This housing carries the upright shaft on which the robot's head turns. Datum: the shaft's axis and the top of a 5 mm aluminium shoulder plate.

Two 6805 bearings (25 × 37 × 7 mm) sit in it, the lower one starting at the plate, with a 20 mm spacer between them. The plate's hole is 33 mm, so it supports the lower outer ring. A circlip 30 mm across sits on the shaft just above the upper bearing. The plate offers four 4.5 mm holes on a 50 mm circle, screwed from below, and a reamed hole and a slot for 3 mm dowels on the same circle. They set a gear's centre distance.

A gearmotor of 37 mm diameter stands 49 mm from the axis. Seen from the axis, the dowels lie 90° to each side of it, and the screws 45° and 135° to each side. The worst load is 466 N sideways on the shaft, 16 mm below the plate's top; 150 N also presses down. Build 1,000 a year.

Both bearings must share one true bore, so the housing is turned from 6061-T6 with a single seat, 34 mm deep and 37 mm across to an M7 fit. The bearings and spacer fill exactly that depth. A lip at the top, bored to 34 mm, holds the upper outer ring and clears the 30 mm circlip. The plate closes the other end, so no retaining ring is needed.

With bearing centres 27 mm apart, 466 N below the plate loads the lower one with 466 × 46.5 / 27 = 803 N. On its seat that is 803 / (37 × 7) = 3 MPa, and the 3.5 mm wall is ample.

The 7 mm flange gives the M4 screws 7 mm of thread. Its 60 mm diameter leaves 0.5 mm to the gearmotor, so it cannot grow. Two 2.98 mm holes grip the dowels, which locate the housing; the screws only clamp it.

The part in build123d (millimetres):

```python
"""Pan housing."""

import math
from build123d import *

DOWEL_SEAT = 2.98
PAN_BEARING = (25, 37, 7)
PAN_SPACER = 20
PAN_FLANGE = (60, 7)
PAN_CIRCLE = 50


def sin(degrees):
    return math.sin(math.radians(degrees))


def cos(degrees):
    return math.cos(math.radians(degrees))


def bolt_circle(d, count, start=0, x=0, y=0):
    return [(x + d / 2 * cos(start + 360 * k / count), y + d / 2 * sin(start + 360 * k / count)) for k in range(count)]


def peg(at, way, d, length, draft=0.0):
    """A round pin from a point, d across there and widening by its draft."""
    plane = Plane(at, z_dir=way)
    return Solid.make_cone(d / 2, d / 2 + draft * length, length, plane) if draft else Solid.make_cylinder(d / 2, length, plane)


def bores(plane, points, d, start=-10, end=10):
    """Holes square to a plane."""
    return [peg(plane.from_local_coords((*p, start)), plane.z_dir, d, end - start) for p in points]


def stepped(steps, sign, edge=0.4):
    """The flank (radius, z) of turned steps (diameter, length), every outer corner chamfered; sign -1 for a bore."""
    points, z = [], 0
    for k, (d, length) in enumerate(steps):
        r = d / 2
        proud = [d and edge and not (0 <= j < len(steps) and sign * (d - steps[j][0]) < 2.5 * edge) for j in (k - 1, k + 1)]
        points += [(r - sign * edge, z), (r, z + edge)] if proud[0] else [(r, z)]
        z += length
        points += [(r, z - edge), (r - sign * edge, z)] if proud[1] else [(r, z)]
    return points


def turned(outside, inside=None):
    """A turned blank along z from its outside and inside steps."""
    with BuildPart() as blank:
        with BuildSketch(Plane.XZ):
            with BuildLine():
                Polyline(*stepped(outside, 1), *stepped(inside or [(0, sum(length for _, length in outside))], -1)[::-1], close=True)
            make_face()
        revolve(axis=Axis.Z)
    return blank.part


PAN_STACK = 2 * PAN_BEARING[2] + PAN_SPACER
PAN_HOUSING = [PAN_FLANGE, (44, PAN_STACK + 3 - PAN_FLANGE[1])], [(PAN_BEARING[1] - 0.01, PAN_STACK), (34, 3)]  # M7

with BuildPart() as housing:
    add(turned(*PAN_HOUSING))
    add(bores(Plane.XY, bolt_circle(PAN_CIRCLE, 4, 45), 4) + bores(Plane.XY, bolt_circle(PAN_CIRCLE, 2, 90), DOWEL_SEAT), mode=Mode.SUBTRACT)

result = housing.part
```
